- Link between shoulder and elbow of a small leaf-sampling arm. It holds the servos of both joints.
- Datum: elbow axis; x along the link, z along the axis, z = 0 at the underside of the servo ears.
- The shoulder axis is parallel, at x = -90 mm.
- Two servos, cases 40.4 × 20 mm, reaching 27 mm below the ears. Their output sides face +z and their long ends face each other. Ear holes form a 49.5 × 10 mm pattern, centred 10.1 mm from each axis toward the other.
- Opposite each output, on the same axis, a ball bearing's inner ring begins at z = -32 mm and needs a fixed M3 seat.
- Forks enclose both joints; their inner faces are at z = 20 and -33 mm.
- Load: 0.6 N m in use, 2 N m when a servo stalls.
- Damp greenhouse; 5 a year.

Each joint needs support on both sides of its servo, and both axes must stay parallel. A single folded channel does this: 2 mm aluminium 5052-H32, laser-cut, folded and painted black.

One flange is split into three tabs for the servo ears. The middle tab, 29 mm wide, takes the inner ears of both servos. The opposite wall runs behind both cases with 2 mm to spare. Its outer face is at z = -31 mm, inside the forks. On each axis it has a 4.2 mm hole for a clinch standoff that projects 1 mm and meets the bearing's inner ring. These holes are drilled after folding, so the bend's tolerance does not shift the axes.

Both flanges reach 27 mm from the channel's back. The long wall alone carries a stall with 2000 N mm / (2 × 27² / 6) = 8 MPa. The back has 5 mm free behind the servo cases, and two 3.4 mm holes at mid-length.

The model, in build123d:

```python
"""Upper arm. The elbow servo sits at the origin, the shoulder servo faces it."""

from build123d import *

SIDES = (-1, 1)  # left, right
SHEET = 2  # thickness
BEND_R = 2  # inside radius of every fold
FOLD = SHEET + BEND_R  # from a fold's outer face to where the flat begins
M3_HOLE = 3.4
CLINCH_HOLE = 4.2
TAB_R = 2
RELIEF = 1
SERVO_L = 40.4
SERVO_END = 10.1
SERVO_MID = SERVO_END - SERVO_L / 2
EAR_HOLES = [(SERVO_MID + x * 49.5 / 2, y * 5) for x in SIDES for y in SIDES]
SERVO_WINDOW = SERVO_L + 0.6
CRADLE_DEPTH, CRADLE_BACK, CRADLE_FRONT, CRADLE_TAB = 31, 17, 10, 10
CRADLE_WALL, CRADLE_TAPER = (-30, 14), (-14, -9)
CRADLE_HOLES_Z = (-20.5, -10.5)
UPPER_ARM = 90
CUT = Mode.SUBTRACT
FRONT = (0, -1, 0)


def holes(d, points):
    with Locations(*points):
        Circle(d / 2, mode=CUT)


def outline(points, mode=Mode.ADD):
    """A polygon that faces +z, whichever way round its corners are listed."""
    area = sum(a[0] * b[1] - a[1] * b[0] for a, b in zip(points, [*points[1:], points[0]]))
    Polygon(*(points if area > 0 else points[::-1]), align=None, mode=mode)


def fold(start, end, a, b):
    """A right-angle fold round the line from start to end, between the directions a and b."""
    start, a, b = Vector(start), Vector(a), Vector(b)
    arcs = [Edge.make_three_point_arc(start + a * r, start + (a + b).normalized() * r, start + b * r) for r in (BEND_R, FOLD)]
    ends = [Edge.make_line(start + way * BEND_R, start + way * FOLD) for way in (a, b)]
    add(Solid.extrude(Face(Wire(arcs + ends)), Vector(end) - start))


def servo_channel(tabs, ear_holes, wall, pivots, back_holes):
    """A channel that holds servos: tabs for their ears on one side, a wall for the pivots' standoffs on the other."""
    y, low = FOLD - CRADLE_BACK, FOLD - CRADLE_DEPTH
    first, last, (narrow, wide) = tabs[0][0], tabs[-1][1], CRADLE_TAPER
    with BuildSketch(Plane.XZ.offset(CRADLE_BACK)) as back:
        outline([(wall[0], low), (wall[1], low), (wall[1], narrow), (last, wide), (last, -FOLD), (first, -FOLD), (first, wide), (wall[0], narrow)])
        for (_, a), (b, _) in zip(tabs, tabs[1:]):
            with Locations(((a + b) / 2, -FOLD)):
                RectangleRounded(b - a, 2 * SHEET, RELIEF, mode=CUT)
        holes(M3_HOLE, back_holes)
    extrude(back.sketch, amount=-SHEET)
    for spans, z, way, d, drilled in ((tabs, 0, 1, M3_HOLE, ear_holes), ([wall], -CRADLE_DEPTH, -1, CLINCH_HOLE, pivots)):
        for a, b in spans:
            fold((a, y, z - way * FOLD), (b, y, z - way * FOLD), FRONT, (0, 0, way))
        with BuildSketch(Plane.XY.offset(z)) as flange:
            for a, b in spans:
                outline([(a, y), (b, y), (b, CRADLE_FRONT), (a, CRADLE_FRONT)])
            fillet(flange.vertices().group_by(Axis.Y)[-1], TAB_R)
            holes(d, drilled)
        extrude(flange.sketch, amount=-way * SHEET)


NEAR_TAB = (SERVO_MID + SERVO_WINDOW / 2, SERVO_END + CRADLE_TAB)
FAR_TAB = (SERVO_END - SERVO_L - CRADLE_TAB, SERVO_MID - SERVO_WINDOW / 2)

tabs = [(-UPPER_ARM - NEAR_TAB[1], -UPPER_ARM - NEAR_TAB[0]), (-UPPER_ARM - FAR_TAB[1], FAR_TAB[1]), NEAR_TAB]
with BuildPart() as arm:
    servo_channel(tabs, EAR_HOLES + [(-UPPER_ARM - x, y) for x, y in EAR_HOLES], (-UPPER_ARM - CRADLE_WALL[1], CRADLE_WALL[1]),
                  [(0, 0), (-UPPER_ARM, 0)], [(-UPPER_ARM / 2, z) for z in CRADLE_HOLES_Z])

result = arm.part
```
